A thumb latch holds spring-loaded snips shut. It turns on the lever and catches the fixed handle. Datum: its rivet's axis at its underside; x towards the catch, z forwards.

- Rivet: 2.2 mm tenon, peened from the front; tool needs 7.4 mm of free radius.
- Lever's face: z = −1.48. Disc springs between, 6 mm across, need a flat seat.
- Lever hole for limiting the throw: 3.4 mm, at (−4.6, −1.25). Throw 14°, catch end towards −y.
- Handle: front face z = −1.28; tooth flank at x = 11.4, from y = 2 to −2.3. Pull 28 N along x, which must not throw the latch out.
- Fixed blade, up to z = 2.14: round of 7.85 mm radius about (4.7, 11.35), and of 23 mm about (−11, 25).
- Lever's grip: behind the line (−11.4, −5.6) to (5.4, −3.5).
- Thumb must find it by feel.
- 40,000 a year.

The latch needs a thumb ridge above and two projections below, all square to its plate. At this volume that suits pressing from iron powder and sintering, with every feature along the pressing direction.

The plate is 2.5 mm thick and about 25 mm long, and its curved front edge follows the blade's round end. The lug starts at x = 12, 0.6 mm from the tooth, and reaches 2.3 mm into the handle's layer. Its face lies at negative y, so the tooth's push turns it further into the catch.

A 2.2 mm peg in the 3.4 mm hole leaves 1.2 mm of movement at 4.75 mm radius, which ends the 14° throw both ways without another stop.

The ridge stands 3 mm above the fixed blade. It begins at x = 7.5, so the riveting tool can pass. A countersink takes the peened end, and the flat underside seats the disc springs.

CAD program (CadQuery, mm):

```python
"""Latch."""

import cadquery as cq

PLATE = 3.42  # the fixed blade's thickness, which sets the ridge's height
LEVER_GAP = 0.2
SMALL_R = 0.5
LATCH_R = 0.8
LATCH_HEAD = [(0.4, 4), (-7.3, 0.2), (-6.7, -4.7), (0, -3.9), (4, -2.4), (9.5, -1.6)]
LATCH_NOSE = [(13, -2.3), (19, -2.3), (15.6, 2.5)]
LATCH_BROW, RIDGE_WIDE = [(15.4, 5.9), (8.8, 3.4), (3.2, 3)], 1.6  # carries the ridge for the thumb
RIDGE_FROM = 7.5
LATCH_THICK = 2.5
RIDGE_PROUD = 3
CATCH_FROM, CATCH_TO, CATCH_TOP, CATCH_DEEP = 12, 15.5, -0.3, 3.6  # a lug that drops behind the right handle's tooth
PEG_AT = (-4.4, -1.8)
PEG_D = 2.2
LATCH_SEAT = 2.2
LATCH_SEAT_SINK = 3.6
DISC_FITTED = 0.37
DISCS = 4  # in series they press with 90 N, with their outer rims on the flat faces of lever and latch
LATCH_GAP = DISCS * DISC_FITTED
LATCH_Z = LATCH_GAP - LEVER_GAP


def latch_outline(height):
    return (
        cq.Workplane("XY")
        .moveTo(*LATCH_BROW[-1])
        .polyline([*LATCH_HEAD, *LATCH_NOSE, LATCH_BROW[0]], includeCurrent=True)
        .threePointArc(*LATCH_BROW[1:])
        .close()
        .extrude(height)
        .edges("|Z")
        .filter(lambda e: abs(e.Center().x - LATCH_BROW[-1][0]) > 0.1)
        .fillet(LATCH_R)
    )


def latch_ridge(height):
    brow = cq.Edge.makeThreePointArc(*[cq.Vector(*p) for p in LATCH_BROW])
    center = brow.arcCenter()
    band = (
        cq.Workplane("XY")
        .moveTo(center.x, center.y)
        .circle(brow.radius() + RIDGE_WIDE)
        .extrude(height)
    )
    front = cq.Workplane("XY", origin=(RIDGE_FROM, 0, 0)).box(
        20, 20, height, centered=(False, True, False)
    )
    return latch_outline(height).intersect(band).intersect(front)


def latch_lugs():
    """The catch and the peg."""
    catch = (
        cq.Workplane("XY", origin=(CATCH_FROM, CATCH_TOP - CATCH_TO, -CATCH_DEEP))
        .box(CATCH_TO - CATCH_FROM, CATCH_TO, CATCH_DEEP, centered=False)
        .edges("|Z")
        .fillet(SMALL_R)
        .intersect(latch_outline(-CATCH_DEEP))
    )
    peg = cq.Workplane("XY").moveTo(*PEG_AT).circle(PEG_D / 2).extrude(-CATCH_DEEP)
    return catch.union(peg)


latch = (
    latch_outline(LATCH_THICK)
    .union(latch_ridge(PLATE + RIDGE_PROUD - LATCH_Z))
    .union(latch_lugs())
)

result = (
    latch.copyWorkplane(cq.Workplane("XY", origin=(0, 0, LATCH_THICK)))
    .pushPoints([(0, 0)])
    .cskHole(LATCH_SEAT, LATCH_SEAT_SINK, 90)
)
```
